The drive motor of a laboratory shaker hangs under a steel deck, and its belt is tensioned by sliding it. Design the piece between motor and deck. It must allow 16 mm of travel either way along the belt, and be released and locked from below.

Take the motor's axis at mid-travel as the datum, x along the belt and y across. The deck is 7.94 mm thick. Its opening, 122 mm in x and 90 in y with round ends, is centred there, and it has M6 threads at x ±30, y ±60. The motor is 80 mm across, 110 long and 2.3 kg, with a 40 mm pilot 2 mm high and four M5 threads on a 64 mm circle, at 45° to x.

A rail stands 112 mm away in x, on the side away from the driven pulley, and a drain hose 104 mm away in y. The belt carries 150 W at 1,790 rpm. It's dry down there. We build 400 a year.

A flat plate does this job, laser-cut from 6.35 mm S235, tumbled and zinc-plated. It bridges the 90 mm opening without ribs or bends.

Four slots, 6.6 mm wide, lie over the deck's M6 threads. Their end centres are 32 mm apart, which gives the 16 mm of travel each way. They run along the belt, so the motor stays square to it as it slides, and the screws are turned from below.

The plate is 160 x 150 mm. With the motor at either end of its travel, the plate still reaches 80 − 16 = 64 mm past the middle of the opening, which ends at 61, so it always bears on the deck all round. On the rail's side it reaches 96 mm, 16 mm short of the rail.

A 40.5 mm hole centres the motor by its pilot, and four 5.5 mm holes take its screws. Their heads sit in the deck's opening and slide with the plate.

The part in CadQuery (millimetres):

```python
"""Motor plate."""

from math import sqrt
import cadquery as cq

SIDES = (-1, 1)
PLATE = 6.35
CLEAR = {5: 5.5, 6: 6.6}
MOTOR_PCD = 64
MOTOR_PILOT = 40
MOTOR_PLATE, MOTOR_SLOTS, MOTOR_TRAVEL = (160, 150), [(x, y) for x in (-30, 30) for y in (-60, 60)], 32


def circle_of(pcd):
    return [(x * pcd / sqrt(8), y * pcd / sqrt(8)) for x in SIDES for y in SIDES]


result = (
    cq.Workplane("XY")
    .box(*MOTOR_PLATE, PLATE, centered=(True, True, False))
    .edges("|Z")
    .fillet(8)
    .faces(">Z")
    .workplane(origin=(0, 0, 0))
    .hole(MOTOR_PILOT + 0.5)
    .faces(">Z")
    .workplane(origin=(0, 0, 0))
    .pushPoints(circle_of(MOTOR_PCD))
    .hole(CLEAR[5])
    .faces(">Z")
    .workplane(origin=(0, 0, 0))
    .pushPoints(MOTOR_SLOTS)
    .slot2D(MOTOR_TRAVEL + CLEAR[6], CLEAR[6])
    .cutThruAll()
)
```
